Behind the turning spindle of a welding fixture stands an upright that carries a downward clamp. Your plate joins the upright to the pedestal below. The spindle's axis is x 0, y 0, with y to the rear.

The pedestal has two side walls, 15 mm thick, centred on x ±82.5. Their level tops run from y 106 to 245 and have M5 threads at y 120 and 228. The upright stands on your plate with M8 threads in its foot at x −45, 0 and 45, y 142. A rib behind it has two more at x 0, y 177 and 227.

When the clamp presses, it pushes the upright's head up with 400 N, acting at y 0. At assembly the clamp must be brought in line with the spindle, at least 1 mm either way in y. Indoor use, 200 a year.

The clamp tries to tip the upright backward off the plate. About the rib's rear end, near y 240, the three front screws pull up with roughly 400 × 240 / 98 = 980 N. Shared by x −45, 0 and 45 between the walls, that bends the plate with 490 × 0.0825 − 327 × 0.045 = 26 N m. A 70 mm strip of 14 mm 6061, less a 9 mm hole, then sees 13 MPa, so the plate is far from its limit.

The plate covers the walls' tops exactly, 180 × 139 mm. The upright is screwed on from below through five plain 9 mm holes. This is done before the plate goes on the pedestal, while the heads are easy to reach.

Alignment is made at the four M5 screws. Their holes are slots 5.5 mm wide and 8.5 mm long in y, which lets the whole upright move 1.5 mm each way before they are tightened from above.

It is milled from both sides and anodised.

The part in CadQuery (millimetres):

```python
"""Pedestal top. Its slots let the clamp be set in line with the spindle.

x and y are measured from the spindle's axis, z from the floor.
"""

import cadquery as cq

SIDES = (-1, 1)
CLEAR = {3: 3.4, 4: 4.5, 5: 5.5, 6: 6.6, 8: 9}
PEDESTAL_HALF, PEDESTAL_T, PEDESTAL_Y, PEDESTAL_STEP = 90, 15, (-90, 245), 100
PEDESTAL_HIGH = (978, 992)
PEDESTAL_X = PEDESTAL_HALF - PEDESTAL_T / 2
TOP_BOLT_Y = (120, 228)
UPRIGHT = (130, 20)
UPRIGHT_Y = 132
UPRIGHT_BOLTS = (-45, 0, 45)
RIB_FEET = (25, 75)

TOP_BOLTS = [(s * PEDESTAL_X, y) for s in SIDES for y in TOP_BOLT_Y]
UPRIGHT_FEET = [(x, UPRIGHT_Y + UPRIGHT[1] / 2) for x in UPRIGHT_BOLTS] + [(0, UPRIGHT_Y + UPRIGHT[1] + y) for y in RIB_FEET]

front, back = PEDESTAL_STEP + 6, PEDESTAL_Y[1]
thickness = PEDESTAL_HIGH[1] - PEDESTAL_HIGH[0]

result = (
    cq.Workplane("XY", origin=(0, 0, PEDESTAL_HIGH[0]))
    .moveTo(0, (front + back) / 2)
    .rect(2 * PEDESTAL_HALF, back - front)
    .extrude(thickness)
    .pushPoints(TOP_BOLTS)
    .slot2D(CLEAR[5] + 3, CLEAR[5], 90)
    .cutBlind(thickness)
    .pushPoints(UPRIGHT_FEET)
    .circle(CLEAR[8] / 2)
    .cutBlind(thickness)
)
```
